Design the part that holds a home robot's face together. Datum: centre of the window's front, x across, y up, z forward.

The window, 38.6 x 36.4 oval, has its back at z -1.5 and a 13.8 lens hole at (0, 6.6). The circuit board's front is at z -3; it is 1 thick. The camera board's front is at z -13.5, with screw holes at (±8.8, 10.3). A clear lens cover, 11 x 1, must be held in front of the lens. The lens's front is at z -2.6, with a 1 mm foam ring between it and the cover.

Behind the window lie lamps at (±12, 3.5) and (0, 15.5), a light plate 19.6 x 7 at (0, -4.7), a range sensor at (0, -11.8) and a microphone at (6.9, -11.8). Their light mustn't mix or reach the camera. A 2 mm light pipe leads the light of the lamp at (0, 15.5) through the window; its flange, 3.6 x 0.6, must be held against the window's back. The microphone has a rubber boot 3.2 mm across.

Below, two screw bosses end at y -23.4, at x ±17.6, z -8.6. Ribs there have 1.6 wide notches at z -2.25, down to y -25.2. A thumb pushes the lens with 30 N; two housing ribs wait at z -4.5, above y 14.

One moulding has to space, shade and carry everything, so it is injection moulded in black ABS.

A 1.5 mm plate fills the space between window and board, with a separate opening for each lamp and sensor. Round the lens a collar 13.6 mm across rises flush with the window's front and keeps lamp light out. The lens cover goes in from behind and stops against the collar's lip, whose opening is 7.8 mm. The camera's lens presses it there through the foam ring, squeezed to 0.7 mm.

Four 1.6 mm studs pass through the board and are heat-staked to heads of 2.8 mm, which saves screws. Two posts, 10.5 mm long, take the camera.

If the feet alone held the push, they would see 30 N x 30 mm = 900 N mm. So each foot reaches 10 mm back and has a gusset up to mid-height, and the plate's lower edge sits 1.5 mm deep in the notches. After 0.5 mm of movement the housing's ribs back the board and share the load.

The part in CadQuery (millimetres):

```python
"""Face carrier. A black plate between window and board, with a chamber for each lamp and sensor. Its collar is the lens's bezel, and keeps the lamps' light out."""

import math
import cadquery as cq

RIB = 1.3
DRAFT = 0.7
GATE_ROOM = 0.6
PILOT_D = 1.6
CLEAR_D = 2.3
BOSS_D = 4.4
EGG_R = 62.5
FACE_Y, FACE_Z = -47.1, 46.0  # the brief's datum in the robot's frame, which has z up from the floor and the face toward -y. CARRIER_Z and CARRIER_SCREWS are in the robot's frame; the part is built from the datum
FACE_A, FACE_B, PANE_T, PANE_LAP = 18.7, 17.6, 1.5, 0.6  # half width and half height of the opening in the trim ring round the window, the window's thickness, and how far its edge reaches behind that ring
LENS_AT, BEZEL_D, APERTURE_D, LENS_D = (0, 6.6), 13.6, 7.8, 10.0
LENS_COVER_D, LENS_COVER_T, LENS_COVER_Z = 11.0, 1.0, -1.9  # it lies behind the bezel's lip
DOT_AT, DOT_D, DOT_FLANGE = (0, 15.5), 2.0, (3.6, 0.6)
MIC_AT = (6.9, -11.8)
RANGER_AT = (0, -11.8)
WAVE_AT = (0, -4.7)
DIFFUSER = (19.6, 7.0, 1.0)
NIGHT_LAMPS, LAMP_HOLE = [(12, 3.5), (-12, 3.5)], 6.0  # infrared, 0.5 behind the black window
FACE_BOARD_Z, FACE_BOARD_T, CAMERA_Z = -3.0, 1.0, -13.5  # the range sensor's top is 0.5 from 1.2 of window
STAKES, STAKE_D, STAKE_HEAD = [(side * 14.6, y) for y in (-8.8, 9.8) for side in (1, -1)], 1.6, (2.8, 0.6)
CAMERA_SCREWS = [(8.8, 10.3), (-8.8, 10.3)]
CARRIER_X, CARRIER_Z, CARRIER_HEEL, CARRIER_FOOT = 22.2, 22.6, 1.5, (9.0, 10.0, 1.6)  # half width, level of its feet, the edge under them that sits in two notches
CARRIER_SCREWS = [(17.6, -38.5), (-17.6, -38.5)]
BOOT_SEAT = 3.6
SLOPE = math.tan(math.radians(DRAFT))


def turned(*points):
    """A body of revolution about z, through (radius, z) corners."""
    return cq.Workplane("XZ").polyline(points).close().revolve(360, (0, 0, 0), (0, 1, 0))


def peg(at, d, root, tip, draft=DRAFT):
    """A round boss or core pin along z: d across at its tip, and wider toward its root."""
    wide = d / 2 + abs(tip - root) * math.tan(math.radians(draft))
    return turned((0, root), (wide, root), (d / 2, tip), (0, tip)).translate((*at, 0))


def pad(at, w, l, root, tip, r=0.0, draft=DRAFT):
    """A rib or pocket along z: w by l with corners r at its tip, and wider toward its root."""
    more = abs(tip - root) * math.tan(math.radians(draft))

    def outline(grow):
        sketch = cq.Sketch().rect(w + 2 * grow, l + 2 * grow)
        return sketch.vertices().fillet(r + grow) if r else sketch

    return (
        cq.Workplane("XY", origin=(*at, root))
        .placeSketch(outline(more), outline(0).moved(cq.Location(cq.Vector(0, 0, tip - root))))
        .loft(ruled=True)
    )


def pin(at, d, z0, z1):
    """A plain cylinder along z, for a stud or a hole."""
    return peg(at, d, z0, z1, 0)


def pilot(at, mouth, floor):
    """The cored hole in which a screw forms its thread."""
    return peg(at, PILOT_D - abs(floor - mouth) * 2 * math.tan(math.radians(0.55)), mouth, floor, 0.55)


def both_sides(body):
    return [body, body.mirror("YZ")]


def carrier_foot():
    """The carrier's left foot with its gusset, in the face's frame."""
    (wide, long, thick), sole = CARRIER_FOOT, CARRIER_Z - FACE_Z
    end = FACE_BOARD_Z - long
    x, y = CARRIER_SCREWS[0]
    hole = cq.Workplane("XZ", origin=(x, sole - 1, FACE_Y - y)).circle(CLEAR_D / 2).extrude(-(thick + 2))
    return (
        cq.Workplane("YZ", origin=(CARRIER_X, 0, 0))
        .polyline([(sole, FACE_BOARD_Z), (sole + 0.1, end), (sole + thick + 2, end), (-1, FACE_BOARD_Z - 1), (-0.9, FACE_BOARD_Z)])
        .close()
        .extrude(-2 * RIB)
        .intersect(pad((CARRIER_X - RIB / 2, 0), RIB - 2 * long * SLOPE, 2 * EGG_R, FACE_BOARD_Z, end))
        .union(pad((CARRIER_X - wide / 2, sole + thick / 2), wide - 2 * long * SLOPE, thick - 0.2, FACE_BOARD_Z, end, 0, 0.55))
        .cut(hole)
    )


staked = True  # drawn after staking, with the heads formed; the mould is cut with False, which gives straight studs 2.84 long

front, back, seat = -PANE_T, FACE_BOARD_Z, LENS_COVER_Z + LENS_COVER_T
behind, (head, high) = back - FACE_BOARD_T, STAKE_HEAD

skirt = FACE_Z - CARRIER_Z + CARRIER_HEEL
lower = (
    cq.Workplane("XY", origin=(0, -skirt / 2, front))
    .rect(2 * CARRIER_X, skirt)
    .extrude(back - front)
    .edges("|Z")
    .fillet(0.6)
)
carrier = (
    cq.Workplane("XY", origin=(0, 0, front))
    .ellipse(FACE_A + PANE_LAP - 0.1, FACE_B + PANE_LAP - 0.1)
    .extrude(back - front)
    .union(lower)
)

bezel = turned((0, front), (BEZEL_D / 2, front), (BEZEL_D / 2, -0.3), (BEZEL_D / 2 - 0.3, 0), (LENS_D / 2, 0), (APERTURE_D / 2, -0.35), (0, -0.35))
solids = [bezel.translate((*LENS_AT, 0))]
solids += [*both_sides(carrier_foot()), *[peg(at, BOSS_D - 0.4, back, CAMERA_Z) for at in CAMERA_SCREWS]]
solids += [pin(at, STAKE_D, back, behind - (0 if staked else high * (head / STAKE_D) ** 2)) for at in STAKES]
if staked:
    solids += [pin(at, head, behind, behind - high) for at in STAKES]
for solid in solids:
    carrier = carrier.union(solid)

hollows = [peg(LENS_AT, LENS_COVER_D + 0.2, back - 1, seat, 3), pin(LENS_AT, APERTURE_D, back, 0)]
hollows += [pad(WAVE_AT, DIFFUSER[0] + 2 * GATE_ROOM, DIFFUSER[1] + 0.2, 0, back, 1), pad(RANGER_AT, 8.4, 4.2, 0, back, 1)]
hollows += [pin(DOT_AT, DOT_FLANGE[0] + 0.15, front - DOT_FLANGE[1] - 0.05, front), pin(DOT_AT, DOT_D + 0.7, back, front), pin(MIC_AT, BOOT_SEAT, back, front)]
hollows += [peg(at, LAMP_HOLE - 1, front, back, 18) for at in NIGHT_LAMPS]
hollows += [pilot(at, CAMERA_Z, back - 0.5) for at in CAMERA_SCREWS]
for hollow in hollows:
    carrier = carrier.cut(hollow)

result = carrier
```
